- An 8 kg battery, 150 wide, 174 long and 155 high, is lowered into this holder in a robot's base and lifted out again for service. A lid holds it down from above.
- Datum: the middle of the base plate's top face, x across, y along.
- Base plate: 4.76 thick, with 4.5 mm holes at (±30, ±45).
- The battery stands on two foam pads, 25 wide at x = ±57, pressed to 2.1 thick.
- Leads up to 6 mm run fore and aft at x = ±90, resting in clips 84 above the plate. The clips' M4 eyes are at (±101, ±35).
- Suspension arms swing just outside x = ±120; no lead may reach them.
- The robot brakes at up to 2.8 m/s² and crosses sills.
- One per robot, 1,500 a year.

One bent sheet can hold the pack on four sides and carry the leads too. I cut it by laser from 2.28 mm S235 and bend it six times: two side walls, two wings and two end lips.

The inside leaves 1 mm round the pack on every side, enough to lower it in by hand. Braking pushes with only 8 x 2.8 = 22 N, so end lips 35 high and 100 wide are ample, and the pack's ends stay open above them.

The side walls rise to 84 and turn outward into wings that end at x = 112. The leads lie on these, and the wings' edges stay 8 mm clear of the swinging arms. Holes for the clips and the base screws are tapped M4 straight into the sheet, about three turns. The base screws stand between the foam pads, where their tips stay under the battery. Powder coat protects the steel.

The part in OpenSCAD (millimetres):

```openscad
// Battery guard. An open tray that the pack is lowered into; its wings carry the leads that run fore and aft.

$fn = 96;
eps = 0.01;

PANEL_SHEET = 2.28;
BATTERY_W = 150;
BATTERY_L = 174;
PANEL_BEND = 3;
GUARD_L = 120;
GUARD_H = 84;
GUARD_WING = 112;
GUARD_PLAY = 1;
GUARD_LIP_W = 100;
GUARD_LIP = 35;
GUARD_SCREWS = [for (x = [-30, 30], y = [-45, 45]) [x, y]];
CLIP_EYE = 8;
WING_LEAD = 6;
WING_LEAD_X = 90;
WING_CLIP_Y = 35;
LIP_FILLET = 10;
WING_FILLET = 6;

function corners(x, y) = [[-x, -y], [-x, y], [x, -y], [x, y]];

WING_SCREWS = corners(WING_LEAD_X + WING_LEAD / 2 + CLIP_EYE, WING_CLIP_Y);

half = BATTERY_W / 2 + GUARD_PLAY + PANEL_SHEET;
reach = BATTERY_L / 2 + GUARD_PLAY + PANEL_SHEET;

function unit(v) = v / norm(v);
function left(v) = [-v.y, v.x];

// The arc of a square bend at b; centre and r are measured along the two legs.
function bend(a, b, c, centre, r) =
    let (u = unit(b - a), v = unit(c - b), steps = $fn / 4)
    [for (i = [0 : steps])
        let (t = 90 * i / steps)
        b + centre * (v - u) + r * (sin(t) * u - cos(t) * v)];

// The section of a bent sheet that lies to the left of a polyline with square corners.
module folded(points, thickness, radius) {
    last = len(points) - 1;
    outer = radius + thickness;
    lefts = [for (i = [1 : last - 1])
        cross(points[i] - points[i - 1], points[i + 1] - points[i]) > 0];
    near = [for (i = [1 : last - 1])
        let (r = lefts[i - 1] ? outer : radius)
        each bend(points[i - 1], points[i], points[i + 1], r, r)];
    far = [for (i = [1 : last - 1])
        let (r = lefts[i - 1] ? outer : radius)
        each bend(points[i - 1], points[i], points[i + 1], r, lefts[i - 1] ? radius : outer)];
    first_far = points[0] + thickness * left(unit(points[1] - points[0]));
    last_far = points[last] + thickness * left(unit(points[last] - points[last - 1]));
    polygon(concat(
        [points[0]], near, [points[last], last_far],
        [for (i = [len(far) - 1 : -1 : 0]) far[i]], [first_far]
    ));
}

// Plain holes along Z.
module bore(places, d, start, end) {
    for (p = places)
        translate([p.x, p.y, start - eps])
            cylinder(d = d, h = end - start + 2 * eps);
}

// A top-hat section turned upside down, whose floor lies on z = 0; half and height are outside sizes.
module valley(half, wing, height, thickness, radius) {
    under = height - thickness;
    folded([[-wing, under], [-half, under], [-half, 0], [half, 0], [half, under], [wing, under]],
        thickness, radius);
}

module tray() {
    intersection() {
        rotate([90, 0, 0])
            linear_extrude(GUARD_L + 2 * eps, center = true)
                valley(half, GUARD_WING + eps, GUARD_H, PANEL_SHEET, PANEL_BEND);
        translate([0, 0, -eps])
            linear_extrude(GUARD_H + 2 * eps)
                hull()
                    for (p = corners(GUARD_WING - WING_FILLET, GUARD_L / 2 - WING_FILLET))
                        translate(p) circle(WING_FILLET);
    }
}

// lips at the pack's ends, flared where they meet the tray
module lips() {
    difference() {
        rotate([90, 0, 90])
            linear_extrude(GUARD_LIP_W + 2 * LIP_FILLET, center = true)
                folded([[-reach, GUARD_LIP], [-reach, 0], [reach, 0], [reach, GUARD_LIP]],
                    PANEL_SHEET, PANEL_BEND);
        for (sx = [-1, 1], sy = [-1, 1])
            translate([0, 0, -eps])
                linear_extrude(GUARD_LIP + 2 * eps)
                    hull()
                        for (y = [GUARD_L / 2 + LIP_FILLET, reach + LIP_FILLET])
                            translate([sx * (GUARD_LIP_W / 2 + LIP_FILLET), sy * y])
                                circle(LIP_FILLET);
    }
}

difference() {
    union() {
        tray();
        lips();
    }
    bore(concat(GUARD_SCREWS, WING_SCREWS), 4, 0, GUARD_H);
}
```
